Between a lamp's arm pivot and its handle runs a short, visible, brass-coloured rod. Measured from the pivot's axis, the pivot's neck ends at 30 mm and the handle begins at 70 mm; both have M10 × 1 internal threads, 13 mm deep in the neck and 15.5 mm deep in the handle, and both must close up against the rod without a thread showing. Somebody leaning on the handle's tip, 160 mm from the axis, presses with 50 N. The rod's weight is welcome, since it helps to balance the lamp's head. 40,000 a year, for dry rooms.

Weight is welcome here, so the rod is solid steel, 10 mm across: about 40 g, where a tube would give up part of that. It bridges 40 mm and enters 11.5 mm into the neck and 14 mm into the handle, 65.5 mm in all.

The worst bending is at the last thread in the neck, where the undercut begins: 50 N × 131.5 mm = 6.6 N m. On the undercut's 8.4 mm that is about 113 MPa, modest for steel.

At 40,000 a year I cold form the rod from C10C wire and roll the threads, which wastes hardly any bar. The ends are first reduced to 9.35 mm, so that rolling raises the thread to full size. Each thread stops 1.5 mm short of the full-diameter body. Left at 9.35 mm, this run-out would not enter its neighbour: an M10 × 1 internal thread leaves only 8.9 to 9.2 mm, and both joints would stand 1.5 mm open. So before the threads are rolled, a plunge cut at each end turns the run-out down to 8.4 mm and leaves the body a square shoulder, for less than half a gram of chips. The undercut passes inside the threads with at least 0.25 mm to spare all round, and the 10 mm body closes on both mouths.

Chamfered ends start the threads. Brass plate and lacquer give the colour.

The model, in OpenSCAD:

```openscad
// Tail rod, along z: z = 0 is its end in the neck, 18.5 mm from the pivot's axis, and +z runs toward the handle.

$fn = 96;

THREAD = 10;
PITCH = 1;
NECK_L = 30;
NECK_SCREWED = 11.5;
TAIL = 160;
TUBE_CHAMFER = 0.7;
HANDLE_L = 90;
HANDLE_SCREWED = 14;
TUBE_START = NECK_L - NECK_SCREWED;
ROD_L = TAIL - HANDLE_L + HANDLE_SCREWED - TUBE_START;
RUN_OUT = 1.5 * PITCH;

UNDERCUT_D = THREAD - 1.6 * PITCH;  // passes inside the threads of neck and handle

eps = 0.1;

module rod() {
    rotate_extrude()
        polygon([
            [0, 0],
            [THREAD / 2 - TUBE_CHAMFER, 0],
            [THREAD / 2, TUBE_CHAMFER],
            [THREAD / 2, ROD_L - TUBE_CHAMFER],
            [THREAD / 2 - TUBE_CHAMFER, ROD_L],
            [0, ROD_L]
        ]);
}

module groove(shoulder, way) {
    rotate_extrude()
        translate([UNDERCUT_D / 2, min(shoulder, shoulder + way * RUN_OUT)])
            square([(THREAD - UNDERCUT_D) / 2 + eps, RUN_OUT]);
}

difference() {
    rod();

    // the rolled threads stop short of the body, whose square shoulders close on neck and handle
    groove(NECK_SCREWED, -1);
    groove(ROD_L - HANDLE_SCREWED, 1);
}
```
